Two of these beams reach forward from a submersible's foremost deck beam. They hold up the bow panel, the bow's buoyancy foam and a frame of lamps and cameras.

Datum: the deck beam's front face, to which the root is welded. Distances run forward.
- The panel rests on top and the foam lies against the underside, 60 mm apart.
- Panel screws: M8 from above, at 235 and 665 mm.
- Foam inserts: M10, at 165 and 585 mm, scattered by up to 1 mm. Their screws go in from above, before the panel.
- The camera frame hangs on two M10 bolts that cross the beam at 345 and 685 mm.
- Loads at a 2 g lift, on the worse side: 3 kN from the frame, acting at 815 mm, and 1.1 kN of foam at 400 mm.
- Room ahead: 880 mm.
- Floods with seawater.
- Four a year.

This is a cantilever whose height is given, so wall thickness is what is left to choose. I take 60 × 60 × 8 mm S355 tube, sawn 725 mm long, which carries the last bolt with 40 mm to spare.

The root sees 3 × 0.815 + 1.1 × 0.4 = 2.9 kN m, about 125 MPa. The section through the rear foam hole has less moment but less metal, and comes out much the same. The 8 mm wall also gives the M8 panel screws a full thread without nuts that nobody could reach.

The foam screws bear on the inside of the bottom wall. Each drops through a 20 mm hole in the top, wide enough for its head, into a 12 mm hole that takes up the scatter of the inserts. The cross bolts have 11 mm holes. The front end stays open, so the tube floods and drains.

The model, in FreeCAD:

```python
"""Brow beam. z runs aft from the open front end to the welded root at 725; y is up.
Names with X hold places along the boat, counted aft; the root lies at -715."""

import FreeCAD as App
import Part
from FreeCAD import Vector

SIDES = (-1, 1)  # port, starboard


def rod(d, start, end):
    """A round body from one point to another."""
    run = Vector(end) - Vector(start)
    return Part.makeCylinder(d / 2, run.Length, Vector(start), run)


CLEAR = {3: 3.4, 4: 4.5, 5: 5.5, 6: 6.6, 8: 9, 10: 11, 12: 13.5, 16: 17.5, 20: 22, 24: 25}


def bore(d, at, along, depth):
    """A plain hole from a point on a face."""
    return rod(d, at, Vector(at) + Vector(along).normalize() * depth)


def rounded_bar(w, h, r, length):
    """A bar along z, centred on the axis, with its long edges rounded."""
    bar = Part.makeBox(w, h, length, Vector(-w / 2, -h / 2, 0))
    return bar.makeFillet(r, [e for e in bar.Edges if e.BoundBox.ZLength > length / 2])


def sawn(section, length, holes=()):
    """Stock along z, cut at 0 and at length."""
    w, h, wall, r = section["w"], section["h"], section["wall"], section["r"]
    piece = rounded_bar(w, h, r, length)
    piece = piece.cut(rounded_bar(w - 2 * wall, h - 2 * wall, r - wall, length))
    if holes:
        piece = piece.cut(list(holes))
    return piece.removeSplitter()


BOW_SEAM_X = -640
BROW_SCREW_XS = (-950, -1380)
BOW_FOAM_XS = (-880, -1300)
LIGHT_TUBE = dict(w=60, h=60, wall=8, r=10)
BROW_END_X = -1440
HANGER_X = -1230
UPPER_START_X = BOW_SEAM_X - 75
HANGER_BOLTS = (-170, 170)


def wall_hole(section, d, z, x=0, face=1):
    """Through the top (1) or bottom (-1) wall of a tube."""
    return bore(d, (x, face * section["h"] / 2, z), (0, -face, 0), section["wall"])


def sunk_screw_hole(section, z, face=-1, d=CLEAR[10]):
    """An M10 screw bears on that wall, and goes in through the other one."""
    return [wall_hole(section, 20, z, face=-face), wall_hole(section, d, z, face=face)]


COARSE_HOLE = 12


def through(section, d, z, axis):
    half = section["w" if axis == "x" else "h"] / 2
    return rod(d, *[(s * half, 0, z) if axis == "x" else (0, s * half, z) for s in SIDES])


bolts = [through(LIGHT_TUBE, CLEAR[10], HANGER_X + x - BROW_END_X, "x") for x in HANGER_BOLTS]
foam_screws = [h for x in BOW_FOAM_XS for h in sunk_screw_hole(LIGHT_TUBE, x - BROW_END_X, d=COARSE_HOLE)]

result = sawn(LIGHT_TUBE, UPPER_START_X - BROW_END_X, holes=bolts + foam_screws + [wall_hole(LIGHT_TUBE, 8, x - BROW_END_X) for x in BROW_SCREW_XS])
Part.show(result)
```
